- Light cover under each hand of a toy robot: it spreads the flashes of small LEDs and makes them sparkle.
- It fits a round hand cap that opens downward. Datum: the cap's axis and its mouth.
- The cap's bore is 31.5 across and 2.6 deep, and ends on a ledge 0.7 wide.
- One notch in the bore, about 5.6 wide and 1.8 deep from the mouth, reaches 16.2 from the axis.
- The LED board is 22 across. Its fixing screw reaches 2 below the mouth.
- The hand hits the floor when the toy is dropped from 0.9 m. A child may pull on the dome with 67 N for 10 s. It must not come off or splinter.
- 400,000 a year.

The part is clear and takes the first knock, so I choose polycarbonate, moulded in one piece.

It is a half sphere of radius 15.7 with a skirt 2 long. The skirt enters the bore with about 0.1 of room for cement and stops on the ledge. The bond covers about π × 31.4 × 2 = 197 mm², so a 67 N pull loads it with 0.34 MPa.

Forty-nine flats are cut 0.4 deep, in rings round the pole. They break up the light. The mould forms them in its cavity, so they cost nothing per piece. The wall is 1.4 to 1.6, thinnest midway between pole and skirt, and keeps 1.0 to 1.2 under the flats. The hollow inside, about 14 in radius, clears the board and its screw.

The gate sits on the skirt. Its stub turns into the cap's notch, where it needs no trimming flush and stays out of sight.

The model, in build123d:

```python
"""Dome. Faceted light dome, its pole toward +z, which points down in the toy. The origin is the sphere's centre, on the cap's axis and 0.6 inside its mouth."""

import math
from build123d import *

DOME_R = 15.7
DOME_SKIRT = 2
DOME_WALL = 1.6
FACET_DEPTH, FACET_RINGS = 0.4, [(0, 1), (21, 6), (40, 12), (59, 14), (78, 16)]  # degrees from the pole, count
ADD = Mode.ADD
CUT = Mode.SUBTRACT
DOWN = (Align.CENTER, Align.CENTER, Align.MAX)


def sketch(outline, plane=Plane.XY):
    """The face inside an outline, with its corners rounded; a radius shrinks where its edge is too short for it."""
    count, points = len(outline), [Vector(corner[:2]) for corner in outline]
    ways = [[(points[(k + step) % count] - here).normalized() for step in (-1, 1)] for k, here in enumerate(points)]
    halves = [math.radians(a.get_angle(b)) / 2 for a, b in ways]
    runs = [corner[2] / math.tan(half) for corner, half in zip(outline, halves)]
    room = [0.99 * (points[k] - points[k - 1]).length / max(runs[k] + runs[k - 1], 1e-9) for k in range(count)]
    runs = [run * min(1, room[k], room[(k + 1) % count]) for k, run in enumerate(runs)]
    ends = [(here + a * run, here + b * run) for here, (a, b), run in zip(points, ways, runs)]
    edges = []
    for k, (here, (a, b), half, run) in enumerate(zip(points, ways, halves, runs)):
        edges.append(Edge.make_line(ends[k - 1][1], ends[k][0]))
        if run:
            edges.append(Edge.make_three_point_arc(ends[k][0], here + (a + b).normalized() * run * (1 - math.sin(half)) / math.cos(half), ends[k][1]))
    return plane * Face(Wire(edges))


def lathe(profile, mode=ADD, plane=Plane.XZ):
    """A profile of (r, z) or (r, z, radius), revolved about the plane's upright axis."""
    revolve(sketch([(*corner, 0)[:3] for corner in profile], plane), Axis(plane.origin, plane.y_dir), mode=mode)


with BuildPart() as dome:
    Sphere(DOME_R, arc_size1=0, align=None)
    Cone(DOME_R - 0.06, DOME_R, DOME_SKIRT, align=DOWN)
    facets = [Rot(0, 0, 360 * (k + ring % 2 / 2) / count) * Rot(0, tilt, 0) * Pos(0, 0, DOME_R - FACET_DEPTH) for ring, (tilt, count) in enumerate(FACET_RINGS) for k in range(count)]
    for facet in facets:
        split(bisect_by=Plane(facet), keep=Keep.BOTTOM)
    inner = DOME_R - DOME_WALL
    lathe([(0, -DOME_SKIRT), (inner + 0.1, -DOME_SKIRT), (inner - 0.1, inner, inner - 0.4), (0, inner)], CUT)

result = dome.part
```
